Design the stiff ring that carries a thin plastic wear ring on a wafer polishing head and keeps it flat on the pad.

Heights are from this ring's underside.
- Below: the wear ring, 248 mm outside, glued on with 0.2 mm of epoxy. Its upstand, 208 mm outside, reaches 5 mm up.
- Above: an edge ring's flat face at 11 mm, with a groove 3.6 mm wide and 0.8 mm deep on 222 mm diameter.
- A rubber flap 1.2 mm thick rises inside, 213.2 mm across, from 5.6 mm up. It turns outward under the edge ring and ends in a 3 mm bead on 222 mm diameter. The bead needs 20% squeeze; the flap must move freely.
- Around: the head's rim, 248.2 mm bore from 5.5 mm up. Slurry must not pass it.
- Twelve M5 screws from above on a 236 mm circle end 5 mm below the edge ring.
- Up to 1,500 N down, 750 N sideways.
- Slurry of pH 3 to 11, 60 °C.
- Yearly need: 400.

Flatness decides the material. 316L is nearly three times as stiff as aluminium, stands in slurry, and needs no coating that lapping would take off. The ring is turned, drilled and tapped, then lapped on both faces and passivated.

The bore is 208.4 mm, which leaves 0.2 mm for glue around the upstand. Above 5 mm it opens to 214 mm, 0.4 mm clear of the flap. A recess 1.6 mm deep in the top face gives the 1.2 mm flap room to move. With the edge ring's groove it leaves 2.4 mm for the 3 mm bead, a squeeze of 20%, and the metal faces meet as a hard stop.

An O-ring of 2 mm cord seals the rim. Its groove is 1.45 mm deep, and with the 0.1 mm gap the cord is squeezed 22%. The M5 threads are blind: the 4.2 mm drill's full width stops 2 mm above the glued face and its point 0.7 mm above, so no screw hole opens into the bond. Between threads and seal groove 2 mm of steel remains.

The model, in build123d:

```python
"""Backing ring."""

from math import cos, radians, sin
from build123d import *

def polar(r, angle):
    return (r * cos(radians(angle)), r * sin(radians(angle)))


def circle(r, n, start=0):
    return [polar(r, start + 360 * k / n) for k in range(n)]


PITCH = {3: 0.5, 4: 0.7, 5: 0.8, 12: 1}
BEAD_W = 3.6
WEAR_T = 4.8
GLUE = 0.2
BACKING_T = 11
BACKING_Z = WEAR_T + GLUE
GLAND_W = 2.8
MEMBRANE_BEAD_R = 111
FLAP_GAP = 1.6  # the membrane's rim is held by its bead, and its flap is free to flex
RING_R = 124
STEP_R = 104
STEP_Z = 10
FLAP_R = 107
RING_SCREW_R = 118
RING_THREAD = 7.4
RING_SCREWS = circle(RING_SCREW_R, 12)
RING_SEAL_H, RING_GROOVE_R = 7, 122.55


def bent_line(corners, close=False):
    """A line through (r, z) corners; a third number is that corner's radius."""
    radii = [c[2] if len(c) > 2 else 0 for c in corners]
    return FilletPolyline(*[c[:2] for c in corners], radius=radii if close else radii[1:-1], close=close)


def turned(corners, mode=Mode.ADD):
    with BuildSketch(Plane.XZ) as section:
        with BuildLine():
            bent_line(corners, close=True)
        make_face()
    revolve(section.sketch, Axis.Z, mode=mode)


def groove(r, width, z, depth):
    turned([(r - width / 2, z), (r + width / 2, z), (r + width / 2, z + depth), (r - width / 2, z + depth)], Mode.SUBTRACT)


def holes(points, d, z, depth):
    """Holes from height z: upward, or downward if the depth is negative."""
    with Locations(*[(*p, z + depth / 2) for p in points]):
        Cylinder(d / 2, abs(depth), mode=Mode.SUBTRACT)


def tapped(points, size, z, depth):
    holes(points, size, z, depth)
    holes(points, size - PITCH[size], z, depth + 2 * PITCH[size] * depth / abs(depth))


BACKING_RING = [(STEP_R + GLUE, 0, 0.6), (RING_R, 0), (RING_R, BACKING_T, 0.5), (MEMBRANE_BEAD_R + BEAD_W / 2, BACKING_T),
                (MEMBRANE_BEAD_R + BEAD_W / 2, BACKING_T - FLAP_GAP), (FLAP_R, BACKING_T - FLAP_GAP, 0.8), (FLAP_R, STEP_Z - BACKING_Z, 1),
                (STEP_R + GLUE, STEP_Z - BACKING_Z)]

# Keeps the wear ring flat, and takes the ring screws
with BuildPart() as ring:
    turned(BACKING_RING)
    groove(RING_R, 2 * (RING_R - RING_GROOVE_R), RING_SEAL_H - GLAND_W / 2, GLAND_W)
    tapped(RING_SCREWS, 5, BACKING_T, -RING_THREAD)

result = ring.part
```
